Two ball bearings carry the rotor of a wheel motor on a fixed axle. Something has to keep them from creeping along it.

- Axle: 15 mm diameter here. Datum: the outer side of the second bearing.
- Bearing: its inner ring is 17.9 mm across at the shoulder; the outer ring turns.
- A fixed steel plate is clamped on the axle 17 mm from the datum.
- The axle nut clamps that plate with 30 N m on an M12 thread. None of this force may reach the bearings.
- A gear with a 17.6 mm bore turns round the part, from 0.2 mm off the datum to 0.5 mm short of the plate.
- Axial load: 15 N, from a 0.5 kg rotor in threefold bumps.
- Greased and closed in. 600 needed a year.

The nut's clamp decides the length. 30 N m on M12 makes about 30 / (0.2 × 0.012) = 12.5 kN, and a spacer that filled the gap would pass part of it into the bearings' inner rings. So the sleeve is 16.8 mm long in a nominal 17 mm gap. Bearings of full width can creep by 0.2 mm. Each may be up to 0.12 mm narrower by its normal tolerance, which makes it 0.44 mm with two such bearings.

The rest is a thin ring between axle and gear. The 17 mm outside touches only the bearing's inner ring and clears the turning gear by 0.3 mm when centred. The 15.25 mm bore slides on the axle by hand; its play lets the sleeve sit 0.125 mm off centre, which still leaves 0.175 mm to the gear. That leaves a wall of 0.875 mm, which in C45 carries 15 N without any notable stress and keeps its length.

It is turned, drilled and parted from bar, and the parted end is faced to length, since the gap depends on it.

CAD program (build123d, mm):

```python
"""Sleeve. Keeps the rotor's bearings in their place; it ends 0.2 short of the clamped plate (the carrier), so the nut's clamp doesn't reach them.
z = 0 is the inner side of the first bearing; the datum, the outer side of the second, is at z = 10"""

from build123d import *

ROTOR_JOURNAL_D = 15
BEARINGS = {"6903": (17, 30, 7, 21.2), "6802": (15, 24, 5, 17.9), "608": (8, 22, 7, 12.5), "6902": (15, 28, 7, 19.2)}
CARRIER_Z = (27, 32)


def polygon(points, plane=Plane.XY):
    with BuildSketch(plane) as sketch:
        with BuildLine():
            Polyline(*points, close=True)
        make_face()
    return sketch.sketch


def half_section(points):
    """The (radius, z) outline of a round piece."""
    return polygon(points, Plane.XZ)


def ring_section(bore, outside, z0, z1):
    return half_section([(bore / 2, z0), (outside / 2, z0), (outside / 2, z1), (bore / 2, z1)])


SLEEVE_FOOT = 2 * BEARINGS["6802"][2]
SLEEVE_D, SLEEVE_TOP = (ROTOR_JOURNAL_D + 0.25, 17), CARRIER_Z[0] - 0.2

with BuildPart() as sleeve:
    revolve(ring_section(*SLEEVE_D, SLEEVE_FOOT, SLEEVE_TOP), Axis.Z)

result = sleeve.part
```
